A survey drone's 1.9 kg battery lies on a flat tray, with its nose against a bulkhead. Design the piece that keeps it from sliding aft.

Measure from the line through two M3 threaded posts under the tray, which are 62 mm apart and reached through holes in it.

- The battery is 76 mm wide. Its rear face lies 11 to 17 mm ahead of the line, depending on the pack.
- Aft load: 56 N, the battery at 3 g.
- To come out, the battery is tilted up at the rear and drawn back over this piece. Everything here, screw heads included, must stay within 5 mm above the tray.
- The piece must pass a hatch opening 84 mm wide. Leads begin 20 mm behind the line.
- Dry, inside the fuselage. 2,000 a year.

The 5 mm height limit decides the form: a flat plate, 3 mm thick, under screw heads of 1.65 mm, for 4.65 mm in all. Birch plywood is stiff enough on edge and is laser-cut without a tool.

The plate is 82 mm wide, so it bears on the battery's full width and still passes the 84 mm opening. It is 25.5 mm deep, with 3 mm corners.

Packs differ in length, so the screws go through slots 3.4 mm wide that allow 4 mm each way. The front edge can then stand 9.5 to 17.5 mm ahead of the post line, which covers the range. At a friction coefficient of 0.3, holding 56 N takes 56 / (2 × 0.3) = 93 N of clamp per screw, which an M3 gives easily. Moved fully aft, the rear edge is 16 mm behind the line and clear of the leads.

The model, in build123d:

```python
"""Battery stop, lying on the tray at z = 0. y runs aft from the drone's nose; the line through the two posts is at y = 258."""

from build123d import *

PLY = 3
M3_HOLE = 3.4
BAY_HALF = 50
GROOVE_DEPTH = 4
PLY_HALF = BAY_HALF + GROOVE_DEPTH
TRAY_HALF = 41  # the battery tray lifts out through the hatch
BATTERY_STOP, STOP_TRAVEL = (244.5, 270), 8
FRONT_POSTS, REAR_POSTS = ([(x, y) for x in (-31, 31)] for y in (179, 258))


def shelf(span, half=PLY_HALF):
    with BuildSketch() as plan:
        with Locations((0, (span[0] + span[1]) / 2)):
            RectangleRounded(2 * half, span[1] - span[0], 3)
    return plan.sketch


with BuildPart() as stop:
    with BuildSketch():
        add(shelf(BATTERY_STOP, TRAY_HALF))
        with Locations(REAR_POSTS):
            SlotCenterToCenter(STOP_TRAVEL, M3_HOLE, rotation=90, mode=Mode.SUBTRACT)
    extrude(amount=PLY)

result = stop.part
```
